- Guides one side wall of a wafer cassette as it slides into a rotor, and leads it in at the door end.
- Datum: inner face of the door-end ring, on the rotor axis, mm.
- The guiding length runs parallel to the axis at radius 86, 10° below horizontal, so 84.7 off the centre plane. The cassette's wall is 80 off it; 0.5 to 1 of clearance is wanted.
- Far end: welded into a seat, 8 across and 3 deep, in a disc whose face is 160 away. The rod must not hold the plates apart.
- Near end: welded to the ring, which has metal from radius 101.5 to 139.
- The seated cassette stops 11 short of the ring.
- Own pull at 1,800 rpm; deionised water.
- 300 a year.

One rod can both guide the wall and flare away from it if its end is bent outward, so no separate lead-in piece is needed. Bright 316L bar of 7.94 mm leaves 0.7 mm beside the cassette.

The bend has a centreline radius of 16 mm, two diameters. It ends 102 mm from the axis, just past the edge of the ring's opening. From there 19 mm of straight foot lies flat on the ring, which gives length to weld and to clamp in the bender. The foot is 8 mm high, so it stays clear of the seated cassette.

From the foot's underside to the tip the rod measures 162.7 mm, against 163 to the bottom of the seat. The 0.3 mm left over keeps it from spreading the plates. Its own pull is about 235 N, which bends it to some 64 MPa with welded ends.

CAD program (build123d, mm):

```python
"""Bent rod. The origin is the middle of its tip in the disc's seat, at radius 86 and 162.7 from the ring's inner face;
Z points from ring to disc, X outward from the rotor axis."""

from build123d import *

GAP = 160
SEAT_DEPTH = 3  # flat-bottomed seats locate the rods for welding
SEAT_PLAY = 0.3  # end play in the seat, so that the rod does not hold the plates apart
ROD_D = 7.938
BEND_R = 16
FOOT_L = 35
BENT_ROD_H = GAP + SEAT_DEPTH - SEAT_PLAY - ROD_D / 2

with BuildPart() as rod:
    with BuildLine(Plane.XZ):
        FilletPolyline((0, 0), (0, -BENT_ROD_H), (FOOT_L, -BENT_ROD_H), radius=BEND_R)
    with BuildSketch():
        Circle(ROD_D / 2)
    sweep()

result = rod.part
```
